The body of a small servo motor joins its two end pieces, grips the stator and sheds its heat. Sizes are in mm from the shaft axis, with Z running rearward from the mounting face.

- Fill Z 9 to 155, within 62 square.
- Stator: 48.08 outside, Z 32 to 107, entering from the rear. Hold it against 4.1 N m with the body at 100 °C.
- Front piece: spigot 46.96, 5 long, with an O-ring; M3 screws at (±13.5, 23.4) and (±23.4, −13.5), reaching 7 in.
- Rear piece: spigot 48.96, 5 long, with an O-ring; M2.5 screws at (±24.5, 14.7) and (±14.7, −24.5), reaching 5.5 in.
- M5 mounting bolts at (±22.3, ±22.3), heads 8.5 across, are tightened from behind.
- 20,000 a year.

The section can stay the same from end to end, so I extrude it in 6063-T6, saw it to 147 mm and machine only the bore, the threads and the two ends. The ends are faced to 146 mm, square to the bore, because they seat the end pieces and so align the bearings. A casting this long would need draft.

The outline is 55 mm square. Each corner is scooped in to 17.5 mm from the axis, which clears the bolt heads by 0.5 mm and lets a key run along the body. The ribs beside the scoops take the end screws, with 8.5 mm of M3 thread and 7 mm of M2.5. Two shallow flutes run along each side and the underside.

The bore is 47 mm at the front, 48 mm round the stator and 49 mm at the rear. The stator slides freely through the rear bore, and the step at Z 32 stops it. All three are bored from the rear in one chucking, so both spigots share an axis.

The 0.08 mm shrink fit loses 0.044 mm at 100 °C and still grips. The thinnest wall round the stator, under a flute, is about 2.3 mm.

The part in CadQuery (millimetres):

```python
"""Housing."""

from math import radians, tan
import cadquery as cq

PITCH = {2: 0.4, 2.5: 0.45, 3: 0.5, 4: 0.7}
LEAD_IN = 0.4
FRAME = 55
HOUSING_FRONT, HOUSING_END = 9, 155
RIB_EDGE, RIB_R, SCOOP_R = 17.5, 1, 4.5
FLUTE_AT, FLUTE_R, FLUTE_DEPTH = 8, 4.7, 2.2
FRONT_BORE = 47
STATOR_D = 48
REAR_BORE = 49
REAR_BORE_FROM = 123
FRONT_SCREWS = [(13.5, 23.4), (-13.5, 23.4), (-23.4, -13.5), (23.4, -13.5)]
REAR_SCREWS = [(24.5, 14.7), (-24.5, 14.7), (-14.7, -24.5), (14.7, -24.5)]
FRONT_THREAD, REAR_THREAD = 8.5, 7
STACK_AT = 32


def lean(depth, angle):
    return depth * tan(radians(angle))


def turned(*points):
    """A solid of revolution about Z through (radius, z) corners."""
    return cq.Workplane("XZ").polyline(points).close().revolve(360, (0, 0, 0), (0, 1, 0))


def drill_depth(d, thread):
    return thread + 2 * PITCH[d]


def tapped(d, thread):
    """A blind tapped hole that runs down from z = 0."""
    core, depth = (d - PITCH[d]) / 2, drill_depth(d, thread)
    return turned((0, 0), (d / 2, 0), (d / 2, -thread), (core, -thread), (core, -depth), (0, -depth - lean(core, 20)))


def reach(edge):
    """How far out an upright edge lies, in x or y."""
    return max(abs(edge.Center().x), abs(edge.Center().y))


def ribbed_body():
    """The housing's body: corners scooped out for the bolts, two flutes in each side and in the underside."""
    length = HOUSING_END - HOUSING_FRONT
    flute = FRAME / 2 - FLUTE_DEPTH + FLUTE_R
    flutes = [(x, y) for x in (-flute, flute) for y in (-FLUTE_AT, FLUTE_AT)]
    flutes += [(FLUTE_AT, -flute), (-FLUTE_AT, -flute)]
    return (
        cq.Workplane("XY", origin=(0, 0, HOUSING_FRONT))
        .rect(FRAME, FRAME)
        .extrude(length)
        .rarray(2 * RIB_EDGE + FRAME, 2 * RIB_EDGE + FRAME, 2, 2)
        .rect(FRAME, FRAME)
        .cutBlind(length)
        .edges("|Z")
        .filter(lambda e: reach(e) < RIB_EDGE + 0.01)
        .fillet(SCOOP_R)
        .pushPoints(flutes)
        .circle(FLUTE_R)
        .cutBlind(length)
        .edges("|Z")
        .filter(lambda e: reach(e) > FRAME / 2 - 0.01)
        .fillet(RIB_R)
    )


front, stator, rear = FRONT_BORE / 2, STATOR_D / 2, REAR_BORE / 2
bore = turned((0, HOUSING_FRONT), (front + LEAD_IN, HOUSING_FRONT), (front, HOUSING_FRONT + 1), (front, STACK_AT),
              (stator, STACK_AT), (stator, REAR_BORE_FROM - 2), (rear, REAR_BORE_FROM), (rear, HOUSING_END - 1),
              (rear + LEAD_IN, HOUSING_END), (0, HOUSING_END))
part = ribbed_body().cut(bore)

front_hole = tapped(3, FRONT_THREAD).rotate((0, 0, 0), (0, 1, 0), 180)
for x, y in FRONT_SCREWS:
    part = part.cut(front_hole.translate((x, y, HOUSING_FRONT)))

rear_hole = tapped(2.5, REAR_THREAD)
for x, y in REAR_SCREWS:
    part = part.cut(rear_hole.translate((x, y, HOUSING_END)))

result = part
```
